Users zero a micrometer by loosening its thimble, turning it and clamping it again. This piece is the clamp.
- The thimble's floor is 3.5 mm thick with a 4.2 mm bore. It is pressed on a spindle shoulder of Ø5.5.
- The spindle's end lies 0.5 mm below the floor's rear face. It is tapped M3 × 0.5, 6.5 mm deep.
- The joint at the shoulder must carry 0.22 N m by friction alone; assume a coefficient of 0.15.
- It must loosen with a common tool, from the rear.
- It is touched in use and wiped with alcohol.
- Make 500 a year.

Friction at a mean radius of 2.4 mm needs 220/(0.15 × 2.4), about 610 N, to carry the torque. I clamp with 1,300 N, roughly double.

The stud takes that load at its thread relief, 2.3 mm across: 1,300/4.15 = 313 MPa. That is why the cap is 42CrMo4 and not a free-cutting steel.

The stud is 5.5 mm long. It enters the spindle by 5 mm and stops 1.5 mm short of the thread's end, so it can't bottom before it clamps. The relief beside the head lets the thread run out before the clamped face.

The head is 9 mm across and 3 mm thick, and spreads the force over the floor at about 26 MPa. A slot 1 mm wide and 1 mm deep takes a screwdriver. The cap is turned from bar, slotted and chromed.

The part in FreeCAD (millimetres):

```python
"""End cap."""

import FreeCAD as App
import Part
from FreeCAD import Vector

screw_thread = 3
relief_w, relief_depth = 1.1, 0.35
edge = 0.2  # broken edges
cap_d = 9
cap_len = 3
cap_slot = 1
cap_stud = 5.5
cap_outline = [
    (0, screw_thread - 2 * relief_depth), (relief_depth, screw_thread), (cap_stud, screw_thread), (cap_stud, cap_d),
    (cap_stud + cap_len - edge, cap_d), (cap_stud + cap_len, cap_d - 2 * edge)]


def turn(outline):
    """Revolves an outline about the x axis."""
    points = [Vector(outline[-1][0], 0, 0)]
    points += [Vector(x, d / 2, 0) for x, d in reversed(outline)]
    points += [Vector(outline[0][0], 0, 0), points[0]]
    half = Part.Face(Part.makePolygon(points))
    return half.revolve(Vector(0, 0, 0), Vector(1, 0, 0), 360)


def groove(x, width, d):
    """An outside groove from x on, down to diameter d."""
    start, axis = Vector(x, 0, 0), Vector(1, 0, 0)
    return Part.makeCylinder(d, width, start, axis).cut(Part.makeCylinder(d / 2, width, start, axis))


cap = turn(cap_outline)
cap = cap.cut(groove(cap_stud - relief_w, relief_w, screw_thread - 2 * relief_depth)).removeSplitter()
slot = Part.makeBox(2 * cap_slot, 2 * cap_d, cap_slot,
                    Vector(cap_stud + cap_len - cap_slot, -cap_d, -cap_slot / 2))
cap = cap.cut(slot).removeSplitter()

result = cap
Part.show(result)
```
